This is the finger lever of a spring-closed photomask pick; we build 200 a year and can't pay for a mould. Measure from its pivot axis, x to the tail and z up, tool at rest.

It turns on a 3 mm dowel pin, inside a handle channel 16.4 wide. The handle offers two stop faces: its front, x = -11.5 from z = 20 to 25, for the rest position, and a level roof at z = 20, to be met after 10.5 degrees of squeeze. A steel bar crosses above the nose at z = 25.5.

The lever carries a 5 mm square upright arm, centreline x = -17.5, top at z = 23.5, on two 2.5 x 16 dowel pins at z = 7 and -10.5. The arm's load is 15 N, 83 below the pivot. A coil spring, 12 outside, stands on the lever at x = 93.8, z = -39.6, its top leaning 15 degrees tailward; it tilts as the lever swings. Gloved fingers may squeeze with 100 N. Solvent must drain, and static must leak off.

Dissipative acetal leaks static and runs dry on a steel pin. The lever has one thickness, 16 mm, so its outline mills from plate from both sides, with the pivot bore and stop horn in one set-up. The arm's slot, cut from the nose, and the spring's pocket, cut from above along the spring's axis, take two more.

The horn rises from the nose to z = 23.5, below the bar, and meets the handle's front. The back runs level behind it, then falls at 10.5 degrees for a short way. That face lies flat on the roof when fully squeezed, so a hard grip does not dent one line.

The arm sits in an open slot 5.05 wide and 5.5 deep, held by pins 17.5 apart. The grip is 95 mm long for the fingers, 13.5 deep, and falls at 20.5 degrees.

The spring's foot stands in a 12.4 mm nest, 2 deep. Above it the pocket widens to 12.8 and runs 2 mm further tailward, so the coils have room as the lever swings. That leaves 1.6 mm side walls. The nest's floor slopes 15 degrees down to the tail. With the tool level, its tail edge would lie 1.3 mm below a 2.5 mm hole in the middle, and a drop of solvent would stay there. The ledge behind the nest slopes the same way and would hold solvent too, as its tail edge lies 0.6 mm below the nest's rim. So the drain hole is 5 mm wide and stands 5.8 mm tailward of the middle, along the floor. There it takes in the nest's lowest point and ends 0.1 mm short of the ledge's, so that its cutter clears the pocket's wall; no more than a film stays behind it. The spring still stands on most of its end coil. The pivot bore is 3.03.

The model, in CadQuery:

```python
"""Lever."""

import math

import cadquery as cq

BAR = 5
BAR_SLOT = BAR + 0.05
SLOT_DEPTH = BAR + 0.5  # the pins locate the bar, and the gap behind it rinses out
MOVING_X, MOVING_TOP = -17.5, 23.5
NOSE_PINS = (-10.5, 7)  # z
PIN_D, PIVOT_D = 2.5, 3
PRESS = 0.03
CHEEK_BORE = PIN_D - PRESS
PIVOT_BORE = PIVOT_D + 0.03  # the lever's running fit
LEVER_W = 16
NOSE_TOP, NOSE_BOTTOM = 13, -16
KNEE_X, KNEE_R = 24, 12
GRIP_ANGLE, GRIP_LENGTH, GRIP_T = 20.5, 95, 13.5
LEVER_CORNER_R = 3
EDGE_R = 1  # round the lever's two sides
HORN_T, HORN_R, HORN_ROOT_R = 3, 1.5, 4.5  # closed stop: the horn on the nose meets the handle's front
BACK, BACK_R = 15.5, 30  # the level back behind the horn
BROW_X, BROW_R = 40, 6  # where the back starts to fall to the grip
WAIST, WAIST_R = 32, 12  # where it joins the grip, from the knee
OPEN = 10.5  # degrees, until the lever's back lies on the roof
FRONT = -11.5
TOP = 30.5
CROWN_X, CROWN_R = 59, 200  # where the handle's top starts to droop, and its radius; the spring's axis is square to it
ROOF = 20
TILT = 15
NEST_D, NEST_DEPTH, NEST_FLOOR = 12.4, 2, 65.5
POCKET_W, SWING = 12.8, 2  # room for the spring as the lever turns
DRAIN_D, DRAIN_X = 5, 5.8  # lets solvent out at the low tail end of nest and ledge; x from the spring's axis
ADJUSTER = cq.Workplane(
    cq.Plane(
        cq.Location((CROWN_X, 0, TOP - CROWN_R))
        * cq.Location((0, 0, 0), (0, 1, 0), TILT)
        * cq.Location((0, 0, CROWN_R))
    )
)


def grip_point(along, up):
    a = math.radians(GRIP_ANGLE)
    return (
        KNEE_X + along * math.cos(a) + up * math.sin(a),
        NOSE_BOTTOM - along * math.sin(a) + up * math.cos(a),
    )


def lever_outline():
    nose, knee = MOVING_X - BAR / 2, (KNEE_X, NOSE_BOTTOM)
    heel, crest, waist = (grip_point(*p) for p in ((GRIP_LENGTH, 0), (GRIP_LENGTH, GRIP_T), (WAIST, GRIP_T)))
    sin_open, cos_open = math.sin(math.radians(OPEN)), math.cos(math.radians(OPEN))
    brow = (BROW_X, (ROOF - BROW_X * sin_open) / cos_open)
    shoulder = ((ROOF - BACK * cos_open) / sin_open, BACK)
    root, horn = (FRONT, BACK), [(FRONT, MOVING_TOP), (FRONT - HORN_T, MOVING_TOP)]
    top, bottom = (nose, NOSE_TOP), (nose, NOSE_BOTTOM)
    corners = [
        (knee, KNEE_R),
        (waist, WAIST_R),
        (brow, BROW_R),
        (shoulder, BACK_R),
        (root, HORN_ROOT_R),
        *((p, HORN_R) for p in horn),
        *((p, LEVER_CORNER_R) for p in (top, bottom, heel, crest)),
    ]
    outline = cq.Sketch().polygon([top, bottom, knee, heel, crest, waist, brow, shoulder, root, *horn, top])
    for (x, y), radius in corners:
        outline = outline.vertices(cq.selectors.NearestToPointSelector((x, y, 0))).fillet(radius).reset()
    return outline


lever = (
    cq.Workplane("XZ")
    .placeSketch(lever_outline())
    .extrude(LEVER_W / 2, both=True)
    .faces("|Y")
    .edges()
    .fillet(EDGE_R)
)
lever = lever.cut(
    cq.Workplane("XY").box(2 * SLOT_DEPTH, BAR_SLOT, 2 * TOP).translate((MOVING_X - BAR / 2, 0, 0))
)
lever = (
    lever.copyWorkplane(cq.Workplane("XZ", origin=(0, -LEVER_W / 2, 0)))
    .pushPoints([(0, 0)])
    .hole(PIVOT_BORE)
    .pushPoints([(MOVING_X, z) for z in NOSE_PINS])
    .hole(CHEEK_BORE)
)
lever = (
    lever.copyWorkplane(ADJUSTER)
    .pushPoints([(SWING / 2, 0)])
    .slot2D(SWING + POCKET_W, POCKET_W)
    .cutBlind(NEST_DEPTH - NEST_FLOOR)
    .pushPoints([(0, 0)])
    .hole(NEST_D, NEST_FLOOR)
    .pushPoints([(DRAIN_X, 0)])
    .hole(DRAIN_D)
)

result = lever
```
